A hinged bracket on a line robot rests on a small coil spring. Cables and fingers should be kept off the spring's upper end from one side.

Seen from that side, with the hinge as origin, x forward and z up, bracket level (mm):
- The bracket's flat face runs from x -72 to 9, z ±7.6. It has M4 threads at x -64 and -31, z 1.
- The spring, 9 across, stands 13 behind this face at x -50 and enters the bracket from below.
- Under it lies a fixed bridge, its top 22 below the hinge, from x -60 forward. The guard's plane passes over it.
- The bracket swings from 1 degree below level to 18 above, mostly near 12.
- No load but a knock. Outdoors.
- 40 a year.

A flat plate on the bracket is enough, since nothing loads it and it then moves with the spring's upper end. It is laser cut from 1.52 mm 6061 sheet, with no bends, and anodised black.

At the working angle the gap under the bracket widens away from the hinge. The lower edge follows that: it slants from z -8 at x -25 down to z -20 at x -72. In front of the spring it hangs about 7 mm below the bracket. Lower down the spring stays open.

The lowest position sets the limit. With the bracket 1 degree below level, the edge passes the bridge's rear end about 4 mm clear; a plate much deeper would strike it.

Two 4.5 mm holes take the M4 screws. The corners are rounded by 2 to 4 mm, so that a cable slides off.

CAD program (build123d, mm):

```python
"""Spring guard."""

import math
from build123d import *

SHEET = 1.52
CLEAR = {3: 3.4, 4: 4.5, 5: 5.5, 6: 6.6, 8: 9}
GUARD_SCREWS = [(-64, 1), (-31, 1)]
X = Vector(1, 0, 0)
Y = Vector(0, 1, 0)
CUT = Mode.SUBTRACT


def rounded(points, close=True):
    """A wire through points (x, y) or (x, y, corner radius)."""
    ends, edges = [], []
    for k, (x, y, *r) in enumerate(points):
        p = Vector(x, y)
        if r and r[0]:
            a, b = ((Vector(*points[i % len(points)][:2]) - p).normalized() for i in (k - 1, k + 1))
            half = math.radians(a.get_angle(b)) / 2
            ends.append((p + a * (r[0] / math.tan(half)), p + (a + b).normalized() * (r[0] / math.sin(half) - r[0]), p + b * (r[0] / math.tan(half))))
        else:
            ends.append((p, None, p))
    for k, (a, mid, b) in enumerate(ends):
        if mid is not None:
            edges.append(Edge.make_three_point_arc(a, mid, b))
        if (close or k + 1 < len(ends)) and (ends[(k + 1) % len(ends)][0] - b).length > 1e-6:
            edges.append(Edge.make_line(b, ends[(k + 1) % len(ends)][0]))
    return Wire(edges)


def on(axis, level, points):
    """Points of a plane square to an axis: (y, z) on X, (x, z) on Y, (x, y) on Z."""
    return [Vector(level, a, b) if axis == X else Vector(a, level, b) if axis == Y else Vector(a, b, level) for a, b in points]


def sketch(points, axis, level):
    plane = Plane.YZ.offset(level) if axis == X else Plane.XZ.offset(-level) if axis == Y else Plane.XY.offset(level)
    return plane * Face(rounded(points))


def prism(points, axis, span, mode=Mode.ADD):
    extrude(sketch(points, axis, span[0]), amount=span[1] - span[0], dir=axis, mode=mode)


def rounds(points, way, profile, mode):
    """A round feature (radius, depth) that starts at each point and runs along way."""
    tool = Solid.revolve(Plane.XZ * Face(rounded([(0, profile[0][1]), *profile, *[(0, profile[-1][1])] * bool(profile[-1][0])])), 360, Axis.Z)
    add([Plane(p, z_dir=way) * tool for p in points], mode=mode)


def holes(points, way, d, depth, lead=0):
    rounds(points, way, [(d / 2 + lead, 0), *[(d / 2, lead)] * bool(lead), (d / 2, depth)], CUT)


with BuildPart() as guard:
    prism([(-72, 8, 2), (-25, 8, 2), (-25, -8, 3), (-72, -20, 4)], Y, (-SHEET, 0))
    holes(on(Y, 0, GUARD_SCREWS), -Y, CLEAR[4], SHEET)

result = guard.part
```
